- Running surface of one half of a track's front idler. The rubber belt wraps half way round it.
- Datum: the track's middle plane.
- It is welded to the back of a flat disc, 340 mm across, whose inner face is 109 mm from the datum. Belt and disc edge must run flush.
- Guide horns on the belt reach out to 64 mm from the datum; leave a few millimetres to them.
- The hub inside is at most 108 mm across.
- The belt pulls on both idler halves together with up to 10 kN.
- Turns at walking pace in mud and stones.
- 400 a year.

A ring of this size turned from solid would be nearly all chips. I cut a strip from 4 mm S235 by laser, roll it to 340 mm outside diameter and weld its 0.5 mm seam shut. Mild steel rolls and welds easily.

The ring is 41 mm wide. It runs from the disc to 68 mm from the middle plane, 4 mm short of the horns.

Only the disc holds it, so its free edge acts as a short cantilever. Half of the pull, 5 kN over 340 × 41 mm, is a pressure of 0.36 MPa. Without any help from the ring's own hoop stiffness, that bends the wall to 113 MPa at the disc, about half the yield of 235.

The part in build123d (millimetres):

```python
"""Idler rim. A rolled strip, welded shut and to the back of the disc. z = 0 is its free edge, 68 from the track's middle plane; z runs outward to the disc."""

from build123d import *

IDLER_D = 340
IDLER_FACE = 115
RIM_IN = 68
IDLER_DISC_T, IDLER_RIM_T, IDLER_RIM_SEAM = 6, 4, 0.5

with BuildPart() as rim:
    with BuildSketch():
        Circle(IDLER_D / 2)
        Circle(IDLER_D / 2 - IDLER_RIM_T, mode=Mode.SUBTRACT)
        Rectangle(IDLER_D, IDLER_RIM_SEAM, align=(Align.MIN, Align.CENTER), mode=Mode.SUBTRACT)
    extrude(amount=IDLER_FACE - IDLER_DISC_T - RIM_IN)

result = rim.part
```
